Two of these, one each side, hold up the drive deck in the nose of a driverless stacker. Measure x forward from the bulkhead's front face, y from the truck's centre and z from the floor.

The deck is a loose machined plate, 20 mm thick, with its underside at z = 301. It is held to each of your parts by M10 x 40 screws at x = 50 and 120, y = 143, and must come off for repair. The drive unit under it sweeps a radius of 123 mm about x = 70, y = 0. The bulkhead has steel outside |y| = 112, from z = 44 up. A 15 mm castor plate at z = 160 to 175, x = 0 to 158, will be cut to butt against your outer side; its castor sweeps 92 mm about x = 94, y = 255. The skirt starts at x = 195.

Each side takes 2.7 kN upward from the drive wheel and 2 kN from the castor. 800 a year.

Strength hardly matters here. The two forces make about 0.4 kN m at the bulkhead, and a 20 mm plate 247 mm deep sees some 2 MPa. The deck screws set the thickness: an M10 thread tapped into the top edge leaves 5 mm of steel on each side in 20 mm plate.

Centred on y = 143, the wall then stands from 133 to 153. That is 10 mm clear of the turning drive unit and 10 mm clear of the castor's sweep.

It is laser-cut from S355 and welded to the bulkhead from z = 54 to 301. The top edge runs 180 mm forward, beyond both screws and the castor plate. The lower front corner carries little, so I cut it away on a slant up to z = 140, still 20 mm below the castor plate's underside. The two threads are 24 mm deep and are tapped after welding, to meet the deck's holes.

The part in build123d (millimetres):

```python
"""Bay wall.

x = 0 is the bulkhead's front face, z = 0 the floor, y = 0 the wall's own middle, 143 from the truck's centre.
WALL_X, FACE_X and DECK_BOLTS count x from the fork heel, 202 behind that face.
"""

import math
from build123d import *

FORE = (1, 0, 0)
RIGHT = (0, -1, 0)
PITCH = {3: 0.5, 4: 0.7, 5: 0.8, 6: 1, 8: 1.25, 10: 1.5, 16: 2}
RUN_OUT = 3  # a blind hole's core goes so much deeper than its thread
WALL_X = 192
WALL_T = 10
FACE_X = WALL_X + WALL_T
TIE_Z = 24
TIE_T = 20
MAST_Z = TIE_Z + TIE_T
DECK_Z = 301
BAY_T = 20
BAY_L = 180
DECK_BOLTS = (252, 322)
DECK_THREAD = 24
SEAT_Z = 160


def outline(corners):
    """A face through corners (u, v), or (u, v, radius) where they are rounded."""
    points, ends = [Vector(c[:2]) for c in corners], []
    with BuildSketch() as face:
        with BuildLine():
            for before, p, after, c in zip(points[-1:] + points, points, points[1:] + points, corners):
                a, b, r = (before - p).normalized(), (after - p).normalized(), sum(c[2:])
                half = math.radians(a.get_angle(b)) / 2
                ends.append((p + a * r / math.tan(half), p + b * r / math.tan(half)))
                if r:
                    ThreePointArc(ends[-1][0], p + (a + b).normalized() * (r / math.sin(half) - r), ends[-1][1])
            for (_, start), (end, _) in zip(ends, ends[1:] + ends):
                Line(start, end)
        make_face()
    return face.sketch


def pad(face, start, end, plane=Plane.XY, mode=Mode.ADD):
    """Extrudes a sketch between two heights over a plane."""
    extrude(plane.offset(start) * face, amount=end - start, dir=plane.z_dir, mode=mode)


def rod(d, start, end, points=((0, 0),), plane=Plane.XY, mode=Mode.ADD):
    """Round bosses between two heights over a plane."""
    with Locations(plane.offset((start + end) / 2)), Locations(*points):
        Cylinder(d / 2, end - start, mode=mode)


def bore(d, start, end, points=((0, 0),), plane=Plane.XY):
    rod(d, start, end, points, plane, Mode.SUBTRACT)


def blind_thread(d, depth, points, plane):
    """Tapped holes that go into the plane's face."""
    bore(d, -depth, 0, points, plane)
    bore(d - PITCH[d], -depth - RUN_OUT, 0, points, plane)


ACROSS = Plane((0, 0, 0), x_dir=FORE, z_dir=RIGHT)  # sketches in (x, z); heights run toward the right side

with BuildPart() as p:
    pad(outline([(0, MAST_Z + 10), (60, MAST_Z + 10, 10), (BAY_L, SEAT_Z - 20, 10), (BAY_L, DECK_Z), (0, DECK_Z)]), -BAY_T / 2, BAY_T / 2, ACROSS)
    blind_thread(10, DECK_THREAD, [(x - FACE_X, 0) for x in DECK_BOLTS], Plane.XY.offset(DECK_Z))

result = p.part
```
